- Closes the top of a small electric catamaran's hull against rain and spray, and gives access to what lies inside.
- Datum: keel, amidships and centreline; x runs aft, y to starboard. The hull's rim is 525 mm wide outside and stands up to height 179.
- Two battery packs, 70 x 57 mm in plan, must lift straight out at x = -33, y = ±159.5.
- Two speed controllers at x = 300, y = ±156, and a circuit board of 78 x 150 mm at x = -131, y = 0, must be reached by hand.
- An open tray, 254 x 164 mm, hangs through the deck at x = 79.
- Two posts at x = 76, y = ±181 stand on its top at height 208. Each pulls up with 46 N when the boat is lifted; an aluminium plate under the deck, 22 x 44 x 2 mm, spreads the pull.
- Lids of 158 x 106 mm (four) and 124 x 192 mm (one) close the hatches. Each is held by four M4 rivet nuts, 6.5 mm in from its edges; one more at x = 102, y = 150 holds the deckhouse's stay.
- M3 screws hold the deckhouse's hinge at x = 358, y = 0 and ±41, and the camera's bracket at x = -231, y = ±9.
- Through the top also go the antenna's SMA socket (x = -242, y = -180), the main switch (357.5, 84), two M10 sockets for leads (-125, -112 and 240, 50), the M12 charging socket (-130, 122) and an M12 breather (256, -50). A drain plug sits in a 10 mm hole in the port side at x = -114, height 193.
- Outdoors all year, with water lying on top.
- Yearly need: 200.

Water on top and hands inside are the two demands that shape this piece. It is formed from ASA sheet, 2.1 mm after forming, and its openings are routed.

A skirt drops over the hull's rim from a 9 mm ledge, so rain runs off outside the joint. Above the ledge the sides lean in by 12 degrees, which releases the tool.

Five hatches serve the contents. The four side openings are 128 x 76 mm, and the forward pair clears a pack by about 2 mm at the tightest corner. The middle one, 94 x 162 mm, bares the board. Each has a raised rim 7 mm high, which keeps standing water out and gives a gasket its seat.

The tray's opening is 260 x 170 mm, with room for the round under its flange. At the posts the deck stays flat, with a 6.6 mm hole for a screw from below.

CAD program (build123d, mm):

```python
"""Deck."""

import math
from functools import cache
from build123d import *

DECK_WALL = 2.1
RIM_Z, LEDGE_Z, DECK_Z = 168, 182, 208
SKIRT = 8  # a forming tool runs on so far past the trim line
RIM = [(-260, 114, 8), (-345, 131, 300), (-443, 190, 25), (-335, 243, 330), (-200, 266, 900), (90, 266, 3000), (414, 254, 28), (414, 112, 26), (384, 100, 8)]
RIM_DRAFT, RIM_R, LEDGE_W, COVE_R = 2, 5, 9, 3
SIDE_DRAFT, DECK_R = 12, 8
SHEER_X, SHEER_R = -250, 1250  # the bows fall away on this radius
WELL_X = 79
WELL_L = 254
WELL_W = 164
WELL_R = 11
POST_X = 76
POST_Y = 181
M3_HOLE = 3.4
M6_HOLE = 6.6
HINGE_SCREW_X, HINGE_SCREW_PITCH = 358, 41
STAY_AT = (102, 150)
SWITCH_AT, SWITCH_HOLE = (357.5, 84), 6.2
PACK_HATCH, AFT_HATCH = (-18, 153), (242, 144)  # over the packs, and over the speed controllers
SIDE_LID, SIDE_HATCHES = (158, 106), [(x, s * y) for x, y in (PACK_HATCH, AFT_HATCH) for s in (-1, 1)]
BAY_LID, BAY_X = (124, 192), -124
LID_LAP, LID_EDGE, HATCH_R, HATCH_DRAFT = 15, 6.5, 20, 5
HATCH_RISE, HATCH_FOOT, HATCH_ROUND, HATCH_ROOT = 7, 10.4, 2.5, 1  # the raised rim: height, width, inner round of its top, outer round of its root
NUT_HOLE = 6
GLAND_HOLE = 12.2
SOCKET_HOLE = 10.2
CAMERA_SOCKET, LOOM_SOCKET, CHARGE_AT, BREATHER_AT = (-125, -112), (240, 50), (-130, 122), (256, -50)
ANTENNA_AT = (-242, -180)
SMA_HOLE = 6.5  # SMA bulkhead socket, 1/4-36
PLUG_X = -114
PLUG_Z = 193
PLUG_HOLE = 10
CAMERA_X = -242
FOOT_SCREW_X = 11
FOOT_SCREW_Y = 9


def cos(a):
    return math.cos(math.radians(a))


def tan(a):
    return math.tan(math.radians(a))


def both_sides(half):
    return half + [(x, -y, *rest) for x, y, *rest in reversed(half) if y]


def lid_screws(lid):
    return [(i * (lid[0] / 2 - LID_EDGE), k * (lid[1] / 2 - LID_EDGE)) for i in (-1, 1) for k in (-1, 1)]


SIDES = (-1, 1)  # port, starboard
HATCHES = [(x, y, SIDE_LID) for x, y in SIDE_HATCHES] + [(BAY_X, 0, BAY_LID)]
LID_SCREWS = [(x + u, y + v) for x, y, lid in HATCHES for u, v in lid_screws(lid)]
HINGE_SCREWS = [(HINGE_SCREW_X, k * HINGE_SCREW_PITCH) for k in (-1, 0, 1)]
FOOT_SCREWS = [(CAMERA_X + FOOT_SCREW_X, s * FOOT_SCREW_Y) for s in SIDES]
DECK_HOLES = {NUT_HOLE: LID_SCREWS + [STAY_AT], M3_HOLE: HINGE_SCREWS + FOOT_SCREWS, M6_HOLE: [(POST_X, s * POST_Y) for s in SIDES], SMA_HOLE: [ANTENNA_AT], SWITCH_HOLE: [SWITCH_AT], SOCKET_HOLE: [CAMERA_SOCKET, LOOM_SOCKET], GLAND_HOLE: [CHARGE_AT, BREATHER_AT]}
PLUG = Pos(PLUG_X, -RIM[4][1] + LEDGE_W + (PLUG_Z - LEDGE_Z) * tan(SIDE_DRAFT), PLUG_Z) * Rot(90 - SIDE_DRAFT, 0, 0)


def outline(corners, inset=0.0, z=0.0):
    """A clockwise outline of lines and arcs through corners (x, y, radius), drawn in by inset."""
    arcs = []
    for a, b, c in zip(corners[-1:] + corners, corners, corners[1:] + corners[:1]):
        u, v = Vector(b[0] - a[0], b[1] - a[1]).normalized(), Vector(c[0] - b[0], c[1] - b[1]).normalized()
        turn = 1 if u.cross(v).Z < 0 else -1
        m, n = Vector(u.Y, -u.X) * turn, Vector(v.Y, -v.X) * turn
        centre = Vector(b[0], b[1], z) + (m + n) * (b[2] / (1 + m.dot(n)))
        arcs.append([centre - w * (b[2] - turn * inset) for w in (m, (m + n).normalized(), n)])
    edges = []
    for arc, after in zip(arcs, arcs[1:] + arcs[:1]):
        edges += [Edge.make_three_point_arc(*arc), Edge.make_line(arc[2], after[0])]
    return Wire(edges)


def box_corners(x, length, width, r):
    return both_sides([(x - length / 2, width / 2, r), (x + length / 2, width / 2, r)])


def drafted(corners, z0, inset0, z1, inset1):
    return Solid.make_loft([outline(corners, inset0, z0), outline(corners, inset1, z1)], ruled=True)


def root_edges(part, z):
    """The edges where bodies rise from the level face at height z."""
    flats = part.faces().filter_by(GeomType.PLANE).filter_by_position(Axis.Z, z - 0.01, z + 0.01)
    return [edge for face in flats for wire in face.inner_wires() for edge in wire.edges()]


def hatch_corners(lid):
    return box_corners(0, lid[0] - 2 * LID_LAP, lid[1] - 2 * LID_LAP, HATCH_R)


def hatch_boss(lid, reach, height, r, w):
    """A drafted boss whose foot reaches so far beyond a hatch's opening; with w, the face that lies w outside it."""
    foot = reach + w * tan(45 - HATCH_DRAFT / 2)
    with BuildPart() as boss:
        add(drafted(hatch_corners(lid), w, -foot, height + w, height * tan(HATCH_DRAFT) - foot))
        fillet(boss.faces().sort_by(Axis.Z)[-1].edges(), r + w)
    return boss.part


@cache
def deck_body(w=0.0, below=0.0):
    rim, inset = both_sides(RIM), LEDGE_W + w / cos(SIDE_DRAFT)
    with BuildPart() as crown:
        add(drafted(rim, LEDGE_Z - 8, inset - 8 * tan(SIDE_DRAFT), DECK_Z + 2, inset + (DECK_Z + 2 - LEDGE_Z) * tan(SIDE_DRAFT)))
        with BuildSketch(Plane.XZ):
            with BuildLine():
                sheer = CenterArc((SHEER_X, DECK_Z - SHEER_R), SHEER_R - w, 90, 9)
                Polyline(sheer @ 1, ((sheer @ 1).X, RIM_Z), (430, RIM_Z), (430, DECK_Z - w), sheer @ 0)
            make_face()
        extrude(amount=300, both=True, mode=Mode.INTERSECT)
        tops = crown.faces().filter_by(lambda f: f.normal_at().Z > 0.9)
        fillet([e for f in tops for e in f.edges() if abs(e.center().X - SHEER_X) > 0.01], DECK_R - w)
    with BuildPart() as body:
        add(drafted(rim, RIM_Z - below, w - below * tan(RIM_DRAFT), LEDGE_Z - w, w + (LEDGE_Z - w - RIM_Z) * tan(RIM_DRAFT)))
        fillet(body.faces().sort_by(Axis.Z)[-1].edges(), RIM_R - w)
        add(crown.part)
        fillet(root_edges(body, LEDGE_Z - w), COVE_R + w)
        for x, y, lid in HATCHES:  # raised rims keep the water on deck out of the hatches
            with Locations((x, y, DECK_Z)):
                add(hatch_boss(lid, HATCH_FOOT, HATCH_RISE, HATCH_ROUND + DECK_WALL, -w))
        fillet(root_edges(body, DECK_Z - w), HATCH_ROOT + w)
    return body.part


def deck_openings():
    with BuildSketch() as openings:
        for x, y, lid in HATCHES:
            with Locations((x, y)):
                RectangleRounded(lid[0] - 2 * LID_LAP, lid[1] - 2 * LID_LAP, HATCH_R)
        with Locations((WELL_X, 0)):
            RectangleRounded(WELL_L + 6, WELL_W + 6, WELL_R + 3)
    return openings.sketch


with BuildPart() as deck:
    add(deck_body())
    add(deck_body(DECK_WALL, SKIRT), mode=Mode.SUBTRACT)
    with BuildSketch(Plane.XY.offset(DECK_Z)):
        add(deck_openings())
        for d, places in DECK_HOLES.items():
            with Locations(places):
                Circle(d / 2)
    extrude(amount=HATCH_RISE + 1, both=True, mode=Mode.SUBTRACT)
    with Locations(PLUG):
        Cylinder(PLUG_HOLE / 2, 4 * DECK_WALL, mode=Mode.SUBTRACT)

result = deck.part
```
